Cables cross a robot's elbow joint through the middle of its gearing. A tube must keep them apart from the grease and the turning gears.

- Fixed end: the lower arm's flat face (datum), with a 36 mm bore 12 mm deep, four M4 on a 56 mm circle, and an O-ring in a groove round the bore.
- A shaft seal for 36 mm rides on the tube from 124 to 131 mm. The elbow's gear housing ends at 135 mm.
- On the way the tube passes a gear with a 39 mm bore, turning at about 1,040 rpm.
- The joint itself turns at up to 170°/s.
- Cables come with their plugs fitted: the thickest, 20 mm across, goes through first, and the finished bundle measures 22 mm. It twists as the joint moves.
- 200 a year are needed.

One piece has to be a seal track, a cable guide and a flange, so I turn it from thick steel tube, C45.

The outside is 36 mm, as the seal and the arm's bore ask, and clears the spinning gear by 1.5 mm. The bore is 31 mm. That leaves a 2.5 mm wall, and 9 mm more than the bundle, so it can twist freely.

At 170°/s the seal lip slides at 2.97 × 0.018 = 0.05 m/s. That is slow enough to leave out hardening, but not grinding: turning leaves a fine spiral, which can carry grease past the lip. So the track is plunge-ground from 122 to 133 mm, to Ra 0.2 to 0.8 µm and with no spiral left.

The tube runs 138 mm from its flange seat and so ends 3 mm beyond the housing. Its tip tapers, to open the seal's lip without cutting it. A seal for 36 mm needs a lead-in that starts at 33 mm, so the tip loses 1.5 mm in radius over the last 5 mm, from the end of the ground track. With only 0.7 mm over 2 mm it would end at 34.6 mm, which is 1.6 mm too wide, and could catch the lip. The flare inside this mouth is 0.5 mm, so that a rim of 0.5 mm is left. Both mouths are flared, because the cables rub there. The flange is 68 mm across and 4 mm thick, and covers the O-ring.

The part in CadQuery (millimetres):

```python
"""Small cable tube."""

import cadquery as cq

LEAD = 0.5
SLIP = 0.03
CLEARANCE = {3: 3.4, 4: 4.5, 5: 5.5, 6: 6.6, 8: 9, 10: 11, 12: 13.5, 16: 18}

TUBE_FLANGE = 4
TIP_TAPER = (1.5, 5)  # in radius, and along the tube: the seal's lead-in, which starts at 33

TUBE = (36, 31, 138)  # outside, bore, length above its flange
tube_pcd = TUBE[0] + 20
tube_flange = TUBE[0] + 32

outer, bore, length, flange = TUBE[0] / 2 - SLIP / 2, TUBE[1] / 2, TUBE[2], tube_flange / 2

tube = (
    cq.Workplane("XZ")
    .polyline([
        (bore + 2, -TUBE_FLANGE),
        (flange, -TUBE_FLANGE),
        (flange, 0),
        (outer, 0),
        (outer, length - TIP_TAPER[1]),
        (outer - TIP_TAPER[0], length),
        (bore + LEAD, length),
        (bore, length - LEAD),
        (bore, 2 - TUBE_FLANGE),
    ])
    .close()
    .revolve(360, (0, 0, 0), (0, 1, 0))
    .faces("<Z")
    .workplane(origin=(0, 0, 0))
    .polarArray(tube_pcd / 2, 45, 360, 4)
    .hole(CLEARANCE[4])
)

result = tube
```
